Background: a drone's camera housing is split through its tilt axis. The front half holds the lens, and this half closes the housing behind. The whole tilts from level to 90° down.

Requirements, from the tilt axis (x to the motor's side, y up, z forward):
- Meet the front half at z = 0. Its outline there is 25.6 x 21.2 mm, with 1.1 mm walls and the lower corner at -x cut off.
- Two 3.2 mm bosses of the front half stand 0.7 mm past the split, at (6.5, 6) and (-4.2, -5.6), each bored for a 1.4 mm thread.
- Close round the rear of a motor 6 mm across, from x = -6.8 to 11.7, which is glued into the front half. Its 2 mm shaft leaves through the wall at +x.
- Complete a 5 mm trunnion with a 3 mm bore at -x, which turns in a cheek wall from x = -13.35 to -14.55.
- Clear the yoke's frame, whose face is at z = -11.8, at every tilt.
- Open with a small screwdriver. 60,000 a year.

The frame behind decides the shape. A plain box 9.2 mm deep and 10.6 mm to its top and bottom has corners 14 mm from the axis, and the lower one would strike the frame at 11.8 as the camera tilts down. I round the back to 11.2 mm about the axis, which leaves at least 0.6 mm at every angle.

It is an ABS moulding with 1.1 mm walls, drawn backward. Two ribs complete the motor's cradle. The half trunnion carries a plain round collar behind the cheek's wall, so the camera can't slip out sideways.

Recesses 0.8 mm deep take the front half's bosses, which locate the two halves without extra pins. Two 1.4 mm screws go in from behind, down towers 5.2 mm across. Their heads seat 1.8 mm from the split, so screws only 5 mm long reach well into the front half.

The model, in OpenSCAD:

```openscad
// Camera back.

$fn = 96;
eps = 0.01;

WALL = 1.1;
DRAFT = 1;
RIB_DRAFT = 0.6;
GAP = 0.1;
GLUE = 0.08;  // play on the diameter of a bonded seat
// thread-forming screws, 1.4
CLEAR = 1.6;
HEAD_ROOM = 3.1;
BOSS = 3.2;
CAMERA_HALF = 12.8;
CAMERA_HIGH = 10.6;
CAMERA_FRONT = 12;
CAMERA_BACK = 9.2;
CAMERA_ROUND = 11.2;
CAMERA_SCREWS = [[6.5, 6], [-4.2, -5.6]];
CHEEK_IN = 13.35;
TRUNNION = 5;
COLLAR = 7;
CHEEK_WALL = 1.2;
GEAR_MOTOR = 6;
GEAR_SHAFT = 2;
TILT_MOTOR_LENGTH = 18.5;

far = -CAMERA_FRONT;
end = CAMERA_HALF - WALL;

module block(x0, x1, y0, y1, z0, z1) {
    translate([x0, y0, z0]) cube([x1 - x0, y1 - y0, z1 - z0]);
}

// Full size at the root, narrowing toward the tip.
module rib(x0, x1, y0, y1, root, tip) {
    size = [x1 - x0, y1 - y0];
    high = abs(tip - root);
    inset = high * tan(RIB_DRAFT);
    translate([(x0 + x1) / 2, (y0 + y1) / 2, root])
        mirror([0, 0, tip < root ? 1 : 0])
            linear_extrude(high, scale = [1 - 2 * inset / size.x, 1 - 2 * inset / size.y])
                square(size, center = true);
}

// A drafted boss or core pin, d across at its tip.
module post(x, y, root, tip, d) {
    high = abs(tip - root);
    wide = d + 2 * high * tan(RIB_DRAFT);
    translate([x, y, min(root, tip)])
        cylinder(h = high, d1 = root < tip ? wide : d, d2 = root < tip ? d : wide);
}

module counterbore(x, y, mouth, seat, end) {
    post(x, y, mouth, seat, HEAD_ROOM);
    post(x, y, end, seat - eps, CLEAR - 0.1);
}

module shaft_along_x(x0, x1, d) {
    translate([x0, 0, 0]) rotate([0, 90, 0]) cylinder(h = x1 - x0, d = d);
}

module camera_section(wall, inset) {
    x = CAMERA_HALF - wall;
    y = CAMERA_HIGH - wall;
    r = max(1.6 - wall, 0.6);
    offset(r = r - inset) offset(delta = -r)
        polygon([[x, y], [-x, y], [-x, -4.2 + 0.35 * wall], [-7.8 + 0.5 * wall, -y], [x, -y]]);
}

// The back half of the housing; over raises its open side.
module camera_body(wall = 0, over = 0) {
    deep = CAMERA_BACK - wall;
    intersection() {
        hull() {
            translate([0, 0, over - eps]) linear_extrude(eps) camera_section(wall, 0);
            translate([0, 0, -deep]) linear_extrude(eps) camera_section(wall, deep * tan(DRAFT));
        }
        shaft_along_x(-20, 20, 2 * (CAMERA_ROUND - wall));
    }
}

// Lies behind the cheek's wall, plain round.
module collar_half() {
    r = COLLAR / 2;
    outer = -CHEEK_IN - CHEEK_WALL - 1.2;
    inner = -CHEEK_IN - CHEEK_WALL - 0.1;
    intersection() {
        shaft_along_x(-20, -10, COLLAR);
        rib(outer, inner, -r - 1, r + 0.03, 0, -r - 1);
    }
}

module room() {
    difference() {
        camera_body(WALL, eps);
        rib(-4, -2.6, -5.2, 4.2, far, 2 * eps);
        rib(end - 1.7, end + 1, -4.2, 4.2, far, 2 * eps);
        for (p = CAMERA_SCREWS) post(p.x, p.y, far, 2 * eps, 5.2);
    }
}

difference() {
    union() {
        camera_body();
        intersection() {
            shaft_along_x(-CHEEK_IN - CHEEK_WALL - 0.5, -end, TRUNNION);
            block(-20, 20, -9, 9, far, 0);
        }
        collar_half();
    }
    room();

    // the bosses dowel the halves together
    for (p = CAMERA_SCREWS)
        translate([p.x, p.y, -0.7 - GAP]) cylinder(h = 0.7 + GAP + eps, d = BOSS + GAP);

    shaft_along_x(end - TILT_MOTOR_LENGTH, end, GEAR_MOTOR + GLUE);
    shaft_along_x(end - eps, 20, GEAR_SHAFT + 0.6);
    shaft_along_x(-20, -end + 0.5, 3);

    for (p = CAMERA_SCREWS) counterbore(p.x, p.y, far, -1.8, 0);
}
```
